- The part lets a wearer press a switch inside a prosthetic hand and keeps rain out of the hole.
- Datum: the button's centre on the hand's outer surface, depths measured inward.
- Seat in the nylon shell: a recess 13 mm across and 2 mm deep, then an 11 mm hole through a ledge that ends at 3 mm.
- The switch lies 6.6 mm deep, on the centre line. It stands on a flat board, so its face is 21° out of square with that line.
- The outside must continue the curve of the hand.
- It goes in from outside, after the shell is painted, and must stay in without glue.
- Light finger presses, −5 to 40 °C.
- 120 a year.

It has to seal, flex and hold itself in, so one piece of pressed silicone does all three, like a grommet.

The rim is 12.6 mm across and lies in the recess with 0.2 mm to spare all round. Below it the neck is 11.3 mm in an 11 mm hole; that squeeze of 0.15 mm a side is the seal. A 12.4 mm lip snaps under the ledge, and its tapered end helps it through.

The outer face follows the hand, which curves more one way than the other, so the button fits only one way round: a quarter turn out, its edge misses the shell's surface by over 1 mm in places. The part is otherwise round, so a pip 0.8 mm across and 0.3 mm high marks the right way. It stands on the end of the lip, on the wrist side (+Y in the program), where it shows from inside the shell.

A ring-shaped hollow from below leaves a skin of about 1.6 mm, so the middle can move while the neck stays put. The central stem reaches down 6.1 mm, just short of the switch, and narrows from 3.4 mm to 1.2 mm at its end. The full 6.6 mm is too long: the switch's face is tilted, so the edge of the stem's flat end would press about 0.2 mm into it (0.6 mm × tan 21°) with no finger on the button, and might hold the switch down. A reach of 6.1 mm leaves nearly 0.3 mm free.

The lip is an undercut, but silicone stretches out of the mould, so no slides are needed.

The model, in build123d:

```python
"""Button membrane."""

import math
from functools import cache
from build123d import *

FINGERS = {
    "index": ((99, 24.5, 7), 2.5, 43),
    "middle": ((99, 3.5, 7), -0.2, 46),
    "ring": ((94.5, -15.5, 5.5), -5.5, 43),
    "little": ((89, -32.5, 2.5), -9.7, 33),
}
PALM_ROWS = [
    (0, -25.5, 25.5, -25.5, 25.5, 0, 2, 2, 2),
    (5, -25.5, 25.7, -25.6, 25.3, 0, 2, 2.05, 2.05),
    (12, -26.2, 27, -25.5, 24.6, 0, 2.05, 2.2, 2.3),
    (18, -27.5, 29.2, -25.1, 23.8, 0, 2.1, 2.3, 2.55),
    (25, -29.1, 32.4, -24.4, 22.9, 0.5, 2.2, 2.4, 2.7),
    (32, -31.6, 35.7, -23.5, 22.2, 1.5, 2.3, 2.45, 2.8),
    (40, -34.3, 36.5, -22.6, 21.8, 2, 2.35, 2.65, 2.9),
    (55, -38, 36.3, -21.5, 21.2, 2.5, 2.5, 3.1, 3.3),
    (72, -40.7, 35.3, -20.5, 20.2, 3, 2.8, 3.8, 3.8),
    (86, -42, 34.8, -19.3, 19.3, 3, 3, 5, 3.8),
    (96, -42.4, 34.7, -18, 18.8, 4, 3, 6, 3.8),
    (106, -42.5, 34.7, -17, 18.2, 4, 3, 6.4, 3.8),
]
WEBS = [(14.2, 4.6), (-6.3, 4), (-25, 3.4)]  # valleys between the knuckles: y and depth at the front edge
EDGE_ROLL = (0.6, 7)
BUTTON_AT, BUTTON_NORMAL, BUTTON_D, BUTTON_SEAT, BUTTON_REACH = (30, 22.3, 19.3), (-0.05, 0.36, 0.93), 13, 3, 6.1
BUTTON_NECK, BUTTON_LEDGE, BUTTON_SQUEEZE = 11, 2, 0.15
BUTTON_PIP = (0.8, 0.3)  # diameter and height
PALM_HOLLOW = (53, -24, 2.8)  # for the little finger's tip in a fist: x, y, depth


def polar(radius, angle, centre=(0, 0)):
    return centre[0] + radius * math.cos(math.radians(angle)), centre[1] + radius * math.sin(math.radians(angle))


def turned(*profile):
    """A body of revolution about Z from its outline (diameter, z)."""
    with BuildPart() as body:
        with BuildSketch(Plane.XZ):
            Polygon(*[(d / 2, z) for d, z in profile], align=None)
        revolve(axis=Axis.Z)
    return body.part


def ramp(value, start, end):
    t = min(max((value - start) / (end - start), 0), 1)
    return t * t * (3 - 2 * t)


def even(rows, count):
    """Rows at even steps, on curves that pass through the given ones and never overshoot them."""
    steps = [math.hypot(b[0] - a[0], max(abs(v - u) for u, v in zip(a[1:4], b[1:4]))) for a, b in zip(rows, rows[1:])]
    rates = [[(v - u) / h for u, v in zip(a, b)] for a, b, h in zip(rows, rows[1:], steps)]
    slopes = [rates[0], *([2 * p * q / (p + q) if p * q > 0 else 0 for p, q in zip(a, b)] for a, b in zip(rates, rates[1:])), rates[-1]]
    out = []
    for i in range(count):
        s, k = i * sum(steps) / (count - 1), 0
        while k < len(steps) - 1 and s > steps[k]:
            s, k = s - steps[k], k + 1
        t, h = s / steps[k], steps[k]
        out.append([(1 + 2 * t) * (1 - t) ** 2 * a + t * (1 - t) ** 2 * h * p + t * t * (3 - 2 * t) * b + t * t * (t - 1) * h * q
                    for a, b, p, q in zip(rows[k], rows[k + 1], slopes[k], slopes[k + 1])])
    return out


def oval(angle, fullness):
    """A point of the unit superellipse."""
    c, s = polar(1, angle)
    size = (abs(c) ** fullness + abs(s) ** fullness) ** (1 / fullness)
    return c / size, s / size


def skin(rings, wall=lambda point: 0):
    """A smooth solid through rings of points that stand across X; with a wall's thickness at each point, the room inside it."""
    def inset(i, k):
        ring, ahead, behind = rings[i], rings[min(i + 1, len(rings) - 1)], rings[max(i - 1, 0)]
        normal = (ring[(k + 1) % len(ring)] - ring[k - 1]).cross(ahead[k] - behind[k]).normalized()
        return ring[k] - Vector(0, normal.Y, normal.Z) * (wall(ring[k]) / (1 - normal.X ** 2))

    count = len(rings[0])
    return Solid.make_loft([Wire([Edge.make_spline([inset(i, k) for k in range(count)], periodic=True, parameters=list(range(count + 1)))])
                            for i in range(len(rings))])


BUTTON = Plane(BUTTON_AT, z_dir=BUTTON_NORMAL).location


def knuckle_line(y):
    """The x of the row of knuckles at y."""
    return FINGERS["middle"][0][0] - 13 * ramp(y, 6, -50)


def edge_roll(point):
    """How far the back sinks at a point, to blend into the fingers' roots."""
    depth, length = EDGE_ROLL
    return depth * ramp(point.X - knuckle_line(0.75 * point.Y), 2 - length, 4)


@cache
def palm_body(wall=0):
    """The palm from the round wrist to the knuckle mounds."""
    rings = []
    for x, y0, y1, z0, z1, mid, ulnar, radial, palmar in even(PALM_ROWS, 32):
        rings.append([])
        for angle in (*range(-108, 0, 12), *range(0, 180, 3), *range(180, 252, 12)):
            c, s = oval(angle, radial if 0 <= angle <= 90 else ulnar if 90 < angle <= 180 else palmar)
            y, z = (y0 + y1 + (y1 - y0) * c) / 2, mid + (z1 - mid if s > 0 else mid - z0) * s
            ahead = x - knuckle_line(y)
            for web, depth in WEBS:
                z -= max(s, 0) * 0.9 * ramp(ahead, -45, -4) * math.exp(-((y - web * (1 + ahead / 130)) / 5) ** 2)
                z -= max(s, 0) * (depth - 0.9) * ramp(ahead, -9, 7) * math.exp(-((y - web) / 3.2) ** 2)
            z -= min(s, 0) * PALM_HOLLOW[2] * math.exp(-((x - PALM_HOLLOW[0]) / 12) ** 2 - ((y - PALM_HOLLOW[1]) / 9) ** 2)
            rings[-1].append(Vector(x, y, z))
    return skin(rings, lambda point: wall or edge_roll(point))


def button_plug():
    """Grips the shell's ledge like a grommet."""
    rim, neck, lip = BUTTON_D - 0.4, BUTTON_NECK + 2 * BUTTON_SQUEEZE, BUTTON_NECK + 1.4
    return turned((0, 2), (rim, 2), (rim, -BUTTON_LEDGE), (neck, -BUTTON_LEDGE), (neck, -BUTTON_SEAT), (lip, -BUTTON_SEAT), (BUTTON_NECK, -BUTTON_SEAT - 1), (0, -BUTTON_SEAT - 1))


def button_hollow():
    return turned((3.4, -1.6), (BUTTON_NECK - 2.2, -1.6), (BUTTON_NECK - 2, -BUTTON_SEAT - 1.5), (3, -BUTTON_SEAT - 1.5))


def button_stem():
    return turned((0, -BUTTON_SEAT), (3, -BUTTON_SEAT), (2.6, -BUTTON_REACH + 0.6), (1.2, -BUTTON_REACH), (0, -BUTTON_REACH))


def button_pip():
    """Stands on the lip's end, on the wrist side, and shows which way round the button goes."""
    d, height = BUTTON_PIP
    return Pos(0, BUTTON_NECK / 2 - 0.5, -BUTTON_SEAT - 1) * turned((0, 0.2), (d, 0.2), (d, -height), (0, -height))


@cache
def make_button_membrane():
    with BuildPart() as membrane:
        add(button_plug())
        add(BUTTON.inverse() * palm_body(), mode=Mode.INTERSECT)
        add(button_hollow(), mode=Mode.SUBTRACT)
        add(button_stem())  # ends just short of the tilted switch on the board
        add(button_pip())
    return membrane.part


result = make_button_membrane()
```
